A classroom rover is driven by servos, and each carries one of these wheels directly on its output. Distances are from the wheel's middle plane.

- The output is a 21-tooth spline, 4.8 mm over the tips and 4.3 mm at the roots. Its end lies 1.45 mm inboard, and the servo's collar ends 4.55 mm inboard.
- A 2 × 7 mm screw with a 4.6 mm head enters the output from outside, in a pilot hole 4.8 mm deep.
- A rubber tyre, 8 mm wide with a 46.9 mm bore, is stretched on by hand. Inside it has a central groove 2 mm wide and 0.6 mm deep.
- Torque reaches 0.13 N m when the wheel is blocked, and the load on the wheel 8 N.
- Classes take the wheels off about ten times a year.
- We need 10,000 a year.

A fine spline in 10,000 wheels a year calls for injection moulding. ABS is stiff enough for 8 N.

The spline socket sits in a 7.6 mm boss that stops 0.55 mm short of the servo's collar. It engages over 2.55 mm, of which the first 0.55 mm is a lead-in. At 0.13 N m the teeth share 130/2.28 = 57 N. The socket has 0.05 mm of play all round, so the 0.25 mm teeth overlap by 0.2 mm. Over 21 flanks of about 0.2 × 2 mm that is about 7 N/mm².

Behind the socket, 3.05 mm of hub takes the screw head's clamping. The screw then has 3.95 mm of thread in the output.

The rim is 48 mm across, so it stretches the tyre, and its central ridge fills the tyre's groove. The rim wall is about 1.4 mm. Five spokes join it to the hub, and a slot splits each into struts 1.3 to 1.7 mm wide, close to the rim's wall, so they cool alike.

The mould parts at the middle plane, where the ridge stands, and the rim drafts at least 1° each way.

The model, in CadQuery:

```python
"""Wheel."""

import math
import cadquery as cq

SERVO_X = 5.5  # from the centre line to the bottom of each case
SPLINE_D, SPLINE_ROOT, SPLINE_TEETH, SPLINE_TOP = 4.8, 4.3, 21, 29.3  # the 21-tooth micro servo spline
TYRE_W = 8
TRACK = 72.5
RIM_D, RIM_BORE = 48, 45.2
BEAD_W, BEAD_H = 2, 0.6  # ridge that keeps the tyre on
HUB_D, HUB_T, BOSS_D, HUB_HOLES, HUB_HOLE_D = 17.4, 3.2, 7.6, 12, 2.3
SPOKES, SPOKE_ROOT_W, SPOKE_TIP_W, SPOKE_EDGE, SPOKE_BLEND = 5, 5.4, 4.1, 0.4, 0.8
SPOKE_SLOT_W, SPOKE_SLOT_FROM, SPOKE_SLOT_TO = 1.7, 10.6, 21.4
PAD_W, PAD_T, PAD_H, PAD_R = 6.6, 4.8, 0.9, 1.4
HUB_SCREW_HOLE, SPLINE_PLAY = 2.2, 0.05
DRAFT = 1
SLOPE = math.tan(math.radians(DRAFT))


def polar(radius, angle):
    return radius * math.cos(angle), radius * math.sin(angle)


SPLINE_SEAT = SERVO_X + SPLINE_TOP - TRACK / 2  # where the spline's end stops in the hub


def spline_section(play=0.0):
    step = math.pi / SPLINE_TEETH
    return [polar((SPLINE_ROOT if k % 2 else SPLINE_D) / 2 + play, k * step) for k in range(2 * SPLINE_TEETH)]


def spoke_pad():
    """By which a spoke along x meets the rim."""
    return (
        cq.Workplane("YZ")
        .workplane(offset=RIM_BORE / 2 - PAD_H)
        .rect(PAD_W, PAD_T)
        .extrude(PAD_H + 0.3)
        .edges("|X")
        .fillet(PAD_R)
        .faces("<X")
        .edges()
        .fillet(SPOKE_EDGE)
    )


def spider():
    """The hub's disc and the slotted spokes that blend into it, drafted both ways from the middle plane."""
    root, tip = HUB_D / 2 - 1, RIM_BORE / 2 + 0.3
    spoke = [(root, -SPOKE_ROOT_W / 2), (tip, -SPOKE_TIP_W / 2), (tip, SPOKE_TIP_W / 2), (root, SPOKE_ROOT_W / 2)]
    plan = (
        cq.Sketch()
        .circle(HUB_D / 2)
        .parray(0, -90, 360, SPOKES)
        .polygon(spoke + spoke[:1])
        .reset()
        .clean()
        .vertices(cq.selectors.BoxSelector((-HUB_D / 2, -HUB_D / 2, -1), (HUB_D / 2, HUB_D / 2, 1)))
        .fillet(SPOKE_BLEND)
        .reset()
    )
    slots = (
        cq.Workplane("XY")
        .polarArray((SPOKE_SLOT_FROM + SPOKE_SLOT_TO) / 2, -90, 360, SPOKES)
        .slot2D(SPOKE_SLOT_TO - SPOKE_SLOT_FROM, SPOKE_SLOT_W)
        .extrude(HUB_T, taper=-2 * DRAFT)
    )
    return (
        cq.Workplane("XY")
        .placeSketch(plan)
        .extrude(HUB_T / 2, taper=2 * DRAFT)
        .cut(slots)
        .faces(">Z")
        .edges()
        .filter(lambda e: math.hypot(e.Center().x, e.Center().y) < RIM_BORE / 2)
        .fillet(SPOKE_EDGE)
        .mirror("XY", union=True)
    )


half, lean = TYRE_W / 2, SLOPE * TYRE_W / 2
rim = [(RIM_BORE / 2 + lean, half), (RIM_D / 2 - lean, half), (RIM_D / 2, BEAD_W / 2), (RIM_D / 2 + BEAD_H, BEAD_W / 2 - BEAD_H / 2)]
spokes, pad = spider(), spoke_pad()

boss = (
    cq.Workplane("XZ")
    .polyline([(0, -half), (BOSS_D / 2 - lean, -half), (BOSS_D / 2, -HUB_T / 2), (0, -HUB_T / 2)])
    .close()
    .revolve(360, (0, 0), (0, 1))
)
wheel = (
    cq.Workplane("XZ")
    .polyline([(RIM_BORE / 2, 0), *[(r, -z) for r, z in rim], *reversed(rim)])
    .close()
    .revolve(360, (0, 0), (0, 1))
    .union(spokes)
    .union(boss)
)
for k in range(SPOKES):
    wheel = wheel.union(pad.rotate((0, 0, 0), (0, 0, 1), -90 + k * 360 / SPOKES))

hub_holes = cq.Workplane("XY").rarray(HUB_HOLES, 1, 2, 1).circle(HUB_HOLE_D / 2).extrude(TYRE_W, both=True)
screw_hole = cq.Workplane("XY").circle(HUB_SCREW_HOLE / 2).extrude(TYRE_W, both=True)
# socket for the 21-tooth 4.8 mm servo spline
socket = (
    cq.Workplane("XY")
    .workplane(offset=SPLINE_SEAT)
    .polyline(spline_section(SPLINE_PLAY))
    .close()
    .extrude(-TYRE_W)
)
lead_in = cq.Workplane(obj=cq.Solid.makeCone(SPLINE_D / 2 + 0.2, SPLINE_ROOT / 2 - 0.1, 0.55, cq.Vector(0, 0, -half)))

result = wheel.cut(hub_holes).cut(screw_hole).cut(socket).cut(lead_in)
```
